This part forms the nose of a spraying drone's frame and houses its electronics. Datum: the aircraft's upright axis at arm height; x left, y to the tail, z up.

- Two arm hinge blocks bolt up against it at z = 20. The M4 bolts run in 6 mm steel sleeves at (±115.4, -104.6), (±96.5, -115.9), (±126.7, -123.5) and (±107.9, -134.8). Each arm brings up to 49 N·m of bending. A metal tie under the floor, its top at z = -26.5, links the blocks from below and takes the pull. The right block's hinge pin goes in from above; its 10 mm head stands at (-107, -158.6), z = 20 to 24.5.
- Side beams: M4 screws at (±127, -102), in 6 mm sleeves with a shoulder at z = 20.
- Circuit board 124 x 50 mm, underside at z = -14, M3 at (±40, -104.5) and (±40, -144.5).
- A lid with a foam gasket closes the electronics' room: rim at z = 32, M3 at (±90, -104) and (±90, -146), z = 34.
- Lead seals: 33 x 11 mm in both sides at y = -105, z = 1.5; 12 x 19 mm in the floor at (71.5, -116).
- Camera bracket below: M3 at (±20, -110), z = -28.
- A snap-on cover goes over it; M3 at (±134.6, -155), z = 28.
- A claw for a folded arm stands on its front, y = -160.6: M3 at x = 42, z = -11 and 3, through the wall, with nuts on nylon sealing washers inside.
- A 6.35 mm aerial neck, with its own seal, passes the floor at (-70, -148).
- Spray, mud, daily hosing; 1,500 a year.

The part has to carry two arms and keep water out, so it is a deep sump between two stiff decks, in one moulding of 30 % glass-filled nylon. Walls, deck and floor are 3 mm, with 1 degree of draft.

The decks lie on the hinge blocks at z = 20. Ribs 2.2 mm thick run along and across each arm's direction and meet at 11 mm bosses round the bolts, so the bending enters the ribs directly. They are thinner than the wall, to limit sink marks. The bolt holes are 5.95 mm and grip the 6 mm sleeves, which carry the clamping load and locate the hinge blocks. Each pocket between the ribs drains through a 4 mm hole in the deck, and the long one round the nose through five. Without them, water that gets under the cover stands up to 8 mm deep, to the decks' rims at z = 31. The holes are clear of the hinge blocks, which would close them. Two pockets on each side lie over a block; their holes are at (±111.6, -119.7) and (±119.3, -132.6), above the block's open cable way. Slivers along the outer rim, and the well round the right hinge pin's head, have no room for a hole and keep a few drops.

The sump's rim rises to z = 32 as a plain edge for the lid's gasket. Board and lid stand on 8.4 mm bosses with heat-set M3 inserts. The camera's bosses hang below the floor, and their holes end 2 mm short of the room, so these screws can't leak.

Barbs on the sides and two M3 screws hold the cover. The barbs' undersides slope at 45 degrees, so that a hand can pull it off once the screws are out.

CAD program (build123d, mm):

```python
"""Front tub."""

import functools
import math
from build123d import *

MOTOR_X, MOTOR_Y = 330.5, 484  # arms open
ARM_ANGLE, ARM_LENGTH = 59, 394
DRAFT = 1
PIN_OFFSET = 24
STUB_HIGH = 20
STUB_BOLTS = [(x, y) for x in (-42, -20) for y in (-11, 11)]
LIMITER_SEAT = 5.95
WALL, RIB = 3, 2.2
DECK_HALF, DECK_CORNER, DECK_NOSE, DECK_NOSE_HALF = 134.3, 161, 174, 96
DECK_TOP, RIB_TOP, RIM_TOP, SUMP_FLOOR = STUB_HIGH + WALL, 29, 31, -24
SUMP_HALF, SUMP_NOSE = 84, 160
FRONT_EDGE, REAR_EDGE = 95, 88
BAY_HALF, BAY_BACK = 69.2, 135.2
FRONT_SEATS = (113, 155)
BOSS_D, INSERT_D = 8.4, 4
CAMERA_HOLES, CAMERA_SEAT, NOSE_ANTENNA = [(-20, -110), (20, -110)], SUMP_FLOOR - 4, (-70, -148)
HOOD_SEAT = 32
HOOD_Z = 34
HOOD_SCREWS = [(x, y) for x in (-90, 90) for y in (-104, -146)]
SIDE_SEAL = (33, 11)
SIDE_SEAL_Y = -105
SIDE_SEAL_Z = 1.5
FLOOR_SEAL, FLOOR_SEAL_AT = (12, 19), (71.5, -116)
BOARD_Y = -124.5
BOARD_Z = -14
BOARD_HOLES = [(x, y) for x in (-40, 40) for y in (-20, 20)]
BEAM_X = 129
BEAM_SCREWS, BEAM_INSET = (102, 72), 2
CLAW_THICK = 12
CLAW_SCREW_Z = (-11, 3)
END_CLAW_X = 66
CLAW_PAD = SUMP_NOSE + 0.6
CANOPY_WALL, CANOPY_HALF, EAVE = 2.2, 137, 2.5
FRONT_CREASE = 85
FRONT_PROFILES = [[(-88, 18), (-105.5, 85), (-195.5, 58, 17), (-189, 26.5)], [(-88, 18), (-98, 56), (-175, 44.5, 18), (-171, 25)]]
FRONT_LATCH = (139, 29)
LATCH_LONG = 18
LATCH_HIGH = 2.6
FRONT_SCREW = (-155, 28)
ADD, CUT, KEEP = Mode.ADD, Mode.SUBTRACT, Mode.INTERSECT
ALONG_X = Plane((0, 0, 0), x_dir=(0, 1, 0), z_dir=(1, 0, 0))


def sin(degrees):
    return math.sin(math.radians(degrees))


def cos(degrees):
    return math.cos(math.radians(degrees))


def tan(degrees):
    return math.tan(math.radians(degrees))


ARM_FOOT = (MOTOR_X - ARM_LENGTH * cos(ARM_ANGLE), MOTOR_Y - ARM_LENGTH * sin(ARM_ANGLE))
CORNERS = [Pos(sx * ARM_FOOT[0], sy * ARM_FOOT[1]) * Rot(0, 0, angle) for sx, sy, angle in ((1, -1, -ARM_ANGLE), (1, 1, ARM_ANGLE), (-1, 1, 180 - ARM_ANGLE), (-1, -1, 180 + ARM_ANGLE))]


def spot(place, x=0, y=0, z=0):
    """Where a point of a placed piece lies."""
    return (place * Pos(x, y, z)).position


def outline(points, r=0):
    """A flat face through the points, with corners of radius r; a point's third number is its own radius."""
    if sum(a[0] * b[1] - a[1] * b[0] for a, b in zip(points, [*points[1:], points[0]])) < 0:
        points = points[::-1]
    edges, corners = [], []
    for before, here, after in zip([points[-1], *points], points, [*points[1:], points[0]]):
        p, radius = Vector(here[:2]), here[2] if len(here) > 2 else r
        a, b = (Vector(before[:2]) - p).normalized(), (Vector(after[:2]) - p).normalized()
        half = a.get_angle(b) / 2
        corners.append((p + a * radius / tan(half), p + (a + b).normalized() * (radius / sin(half) - radius), p + b * radius / tan(half)) if radius else (p,))
    for here, after in zip(corners, [*corners[1:], corners[0]]):
        edges += [Edge.make_three_point_arc(*here)] * (len(here) > 1) if len(here) > 1 else []
        edges += [Edge.make_line(here[-1], after[0])] if (here[-1] - after[0]).length > 1e-6 else []
    return Face(Wire(edges))


def inset(points, by):
    """The same corners, with each side moved in by so much (one number, or one for each side)."""
    count = len(points)
    by = by if isinstance(by, (list, tuple)) else [by] * count
    hand = math.copysign(1, sum(a[0] * b[1] - a[1] * b[0] for a, b in zip(points, [*points[1:], points[0]])))
    ways = [(Vector(points[(k + 1) % count][:2]) - Vector(points[k][:2])).normalized() for k in range(count)]
    moved = []
    for k, point in enumerate(points):
        a, b = ways[k - 1], ways[k]
        p = Vector(point[:2]) + (b * by[k - 1] - a * by[k]) * hand / a.cross(b).Z
        moved.append((p.X, p.Y, *[max(r - by[k] * math.copysign(1, a.cross(b).Z * hand), 0.6) for r in point[2:]]))
    return moved


def oblong(x0, x1, y0, y1, r=0):
    return outline([(x0, y0), (x1, y0), (x1, y1), (x0, y1)], r)


def raised(sketch, z0, z1, mode=ADD, draft=0, at=Plane.XY):
    """Extrudes the sketch from z0 to z1 of that plane; with draft it narrows toward z1."""
    if not draft:
        return extrude(at.location * Pos(0, 0, z0) * sketch, amount=z1 - z0, dir=at.z_dir, mode=mode)
    solid = Solid.extrude_taper(sketch, (0, 0, abs(z1 - z0)), draft)
    return add(at.location * Pos(0, 0, z0) * (solid if z1 > z0 else solid.mirror(Plane.XY)), mode=mode)


def pegs(d, places, z0, z1, mode=ADD, draft=0, at=Plane.XY):
    """Round bosses or holes of diameter d at z0; with draft they narrow toward z1."""
    length, made = abs(z1 - z0), []
    for x, y in places:
        foot = Plane(at.from_local_coords((x, y, z0)), x_dir=at.x_dir, z_dir=at.z_dir * math.copysign(1, z1 - z0))
        made.append(Solid.make_cone(d / 2, d / 2 - length * tan(draft), length, foot) if draft else Solid.make_cylinder(d / 2, length, foot))
    return add(made, mode=mode)


def block(x0, x1, y0, y1, z0, z1, mode=ADD):
    return add(Solid.make_box(x1 - x0, y1 - y0, z1 - z0, Plane((x0, y0, z0))), mode=mode)


ALONG_Y = Plane((0, 0, 0), x_dir=(0, 0, 1), z_dir=(0, 1, 0))  # sketch x is z, sketch y is x
FRONT_VIEW = Plane.XZ  # sketch x is x, sketch y is z, and its z runs to the nose


def canopy_section(profiles, crease, x, wall=0.0):
    """The canopy's profile at x; with a wall, that of its room, which is open below."""
    share = (abs(x) - crease) / (CANOPY_HALF - crease)
    points = [tuple(u + (v - u) * share for u, v in zip(a, b)) for a, b in zip(*profiles)]
    if wall:
        points = inset(points, [wall, *[wall * 1.1] * (len(points) - 3), wall, -3])
    return ALONG_X.offset(x).location * outline(points)


def canopy_body(profiles, crease, wall=0.0):
    """A roof with a flat middle and two falling sides; with a wall, the room under it."""
    edge = CANOPY_HALF + EAVE
    with BuildPart() as body:
        loft([canopy_section(profiles, crease, x, wall) for x in (-edge, -crease, crease, edge)], ruled=True)
        for side in (-1, 1) if wall else ():
            split(bisect_by=Plane((side * (CANOPY_HALF - wall), 0, profiles[0][0][1]), z_dir=(-side, 0, -tan(DRAFT))))
    return body.part


CLAW_SCREW_AHEAD = CLAW_THICK + 12
END_CLAW_SCREW_X = END_CLAW_X - CLAW_SCREW_AHEAD
TUB_SCREWS = [(side * (BEAM_X - BEAM_INSET), -BEAM_SCREWS[0]) for side in (-1, 1)]
BAY_NOTCH = [(-BAY_HALF, -REAR_EDGE), (-BAY_HALF, -BAY_BACK, 4), (BAY_HALF, -BAY_BACK, 4), (BAY_HALF, -REAR_EDGE)]
BOARD_POSTS = [(x, BOARD_Y + y) for x, y in BOARD_HOLES]
OVER_BLOCK = [(111.6, -119.7), (119.3, -132.6)]  # drains above the hinge block's open cable way
BESIDE_BLOCK = [(101.8, -103.4), (127.5, -110.2), (87.5, -115), (92, -131), (92, -161), (122, -159.5)]  # clear of the block, which would close them
DECK_DRAINS = [(0, -166), *[(side * x, y) for side in (-1, 1) for x, y in OVER_BLOCK + BESIDE_BLOCK]]


def on_deck(x, y):
    """Where that point of the hinge lies at the front left and front right corners."""
    return [tuple(spot(CORNERS[k], x, y))[:2] for k in (0, 3)]


def window(size, y, z, r):
    """A cable window of that height and width in a sump's side wall, seen along x."""
    return oblong(y - size[1] / 2, y + size[1] / 2, z - size[0] / 2, z + size[0] / 2, r)


def insert_bosses(places, foot, top):
    pegs(BOSS_D, places, foot - 1, top, draft=DRAFT)
    pegs(INSERT_D, places, top + 1, foot, CUT)


FRONT_WINDOW = window(SIDE_SEAL, SIDE_SEAL_Y, SIDE_SEAL_Z, 4)
CANOPY_BOSS = DECK_HALF + 0.3


def tub(edge, latch, seats, roof, cable_window, rim, bay=False):
    """A sump between two ribbed decks, under which the hinge stubs and the side beams are bolted; four posts reach up to the canopy's roof"""
    notch = BAY_NOTCH * bay
    deck = [(DECK_HALF, -edge, 4), (DECK_HALF, -DECK_CORNER, 5), (DECK_NOSE_HALF, -DECK_NOSE, 8), (-DECK_NOSE_HALF, -DECK_NOSE, 8), (-DECK_HALF, -DECK_CORNER, 5), (-DECK_HALF, -edge, 4), *notch]
    sump = [(SUMP_HALF, -edge), (SUMP_HALF, -SUMP_NOSE, 8), (-SUMP_HALF, -SUMP_NOSE, 8), (-SUMP_HALF, -edge), *notch]
    bolts = [place for bolt in STUB_BOLTS for place in on_deck(*bolt)]
    with BuildPart() as ribs:
        for k in (0, 3):
            side = 1 if k == 0 else -1
            for y in (-11, 11):
                raised(oblong(-62, 6 if y * side > 0 else 2, y - RIB / 2, y + RIB / 2), DECK_TOP - 1, RIB_TOP, draft=DRAFT, at=Plane(CORNERS[k]))
            for x in (-42, -20, 2):
                raised(oblong(x - RIB / 2, x + RIB / 2, -60 if side > 0 else -40, 40 if side > 0 else 60) if x < 0 else oblong(x - RIB / 2, x + RIB / 2, -12, 12), DECK_TOP - 1, RIB_TOP, draft=DRAFT, at=Plane(CORNERS[k]))
        raised(outline(inset(deck, 1.2)), 0, 40, KEEP)
    with BuildPart() as posts:
        for side in (-1, 1):
            for y in seats:
                raised(oblong(*sorted((side * (DECK_HALF - 3.4), side * (DECK_HALF - 0.3))), -y - 3, -y + 3, 0.8), DECK_TOP - 1, 60, draft=0.6)
        add(roof, mode=KEEP)
    with BuildPart() as part:
        raised(outline(deck), STUB_HIGH, RIM_TOP, draft=DRAFT)
        raised(outline(inset(deck, RIB)), RIM_TOP, DECK_TOP, CUT, DRAFT)
        raised(outline(sump), STUB_HIGH, SUMP_FLOOR, draft=DRAFT)
        raised(outline(inset(sump, [0.4, 0.4, 0.4, *[1] * (len(sump) - 3)])), DECK_TOP - 1, rim, draft=DRAFT)
        add([ribs.part, posts.part])
        raised(outline(inset(sump, WALL - 0.2)), HOOD_SEAT, SUMP_FLOOR + WALL, CUT, DRAFT)
        pegs(11, bolts, DECK_TOP - 1, RIB_TOP, draft=DRAFT)
        block(END_CLAW_SCREW_X - 5.5, END_CLAW_X, -CLAW_PAD, -SUMP_NOSE + 1.5, -17, STUB_HIGH + 1)
        pegs(LIMITER_SEAT, bolts, STUB_HIGH - 1, RIM_TOP, CUT)
        pegs(LIMITER_SEAT, TUB_SCREWS, STUB_HIGH - 1, DECK_TOP + 0.1, CUT)
        pegs(11, on_deck(0, PIN_OFFSET)[1:], STUB_HIGH - 1, RIM_TOP, CUT)
        pegs(3.4, [(z, END_CLAW_SCREW_X) for z in CLAW_SCREW_Z], -CLAW_PAD - 1, -SUMP_NOSE + 5, CUT, at=ALONG_Y)
        pegs(9.7, TUB_SCREWS, RIM_TOP, DECK_TOP, CUT, DRAFT)
        y, z = latch
        for side in (-1, 1):
            sill = z - LATCH_HIGH / 2
            barb = [(-1, sill - 0.8), (-0.55, sill - 0.8), (1.1, sill + 0.85), (1.1, sill + 1.15), (-0.6, sill + LATCH_HIGH + 0.4), (-1, sill + LATCH_HIGH + 0.4)]  # 45 degrees below, so that a hand pulls the canopy off
            raised(outline([(side * (DECK_HALF + u), v) for u, v in barb]), y - LATCH_LONG / 2, y + LATCH_LONG / 2, at=FRONT_VIEW)
            raised(cable_window, side * (SUMP_HALF + 1), side * (SUMP_HALF - WALL - 2), CUT, at=ALONG_X)
    return part.part


@functools.cache
def make_front_tub():
    """Its sump is the sealed bay: every opening has a seal, and the camera's screws end in blind bosses."""
    floor, (y, z), (wide, long) = SUMP_FLOOR + WALL, FRONT_SCREW, FLOOR_SEAL
    with BuildPart() as part:
        add(tub(FRONT_EDGE, FRONT_LATCH, FRONT_SEATS, canopy_body(FRONT_PROFILES, FRONT_CREASE, CANOPY_WALL), FRONT_WINDOW, HOOD_SEAT))
        for x in (BOARD_HOLES[0][0], 0, BOARD_HOLES[-1][0]):
            raised(oblong(x - RIB / 2, x + RIB / 2, -SUMP_NOSE + 2, -FRONT_EDGE - 2), floor - 1, floor + 3.5, draft=DRAFT)
        raised(oblong(-SUMP_HALF + 2, SUMP_HALF - 2, -132 - RIB / 2, -132 + RIB / 2), floor - 1, floor + 3.4, draft=DRAFT)
        insert_bosses(BOARD_POSTS, floor, BOARD_Z)
        insert_bosses(HOOD_SCREWS, DECK_TOP, HOOD_Z)
        pegs(BOSS_D, CAMERA_HOLES, SUMP_FLOOR + 1, CAMERA_SEAT, draft=DRAFT)
        pegs(INSERT_D, CAMERA_HOLES, CAMERA_SEAT - 1, SUMP_FLOOR + 1, CUT)
        pegs(6.5, [NOSE_ANTENNA], SUMP_FLOOR - 1, floor + 1, CUT)
        pegs(4, DECK_DRAINS, STUB_HIGH - 1, DECK_TOP + 1, CUT)
        raised(Pos(FLOOR_SEAL_AT) * oblong(-wide / 2, wide / 2, -long / 2, long / 2, 3), SUMP_FLOOR - 1, floor + 1, CUT)
        for side in (-1, 1):
            raised(oblong(*sorted((side * (CANOPY_BOSS - 8), side * (CANOPY_BOSS + 0.1))), y - 4.2, y + 4.2, 0.8), STUB_HIGH, z + 4.2, draft=0.6)
            pegs(INSERT_D, [FRONT_SCREW], side * (CANOPY_BOSS + 1), side * (CANOPY_BOSS - 6.2), CUT, at=ALONG_X)
    return part.part


result = make_front_tub()
```
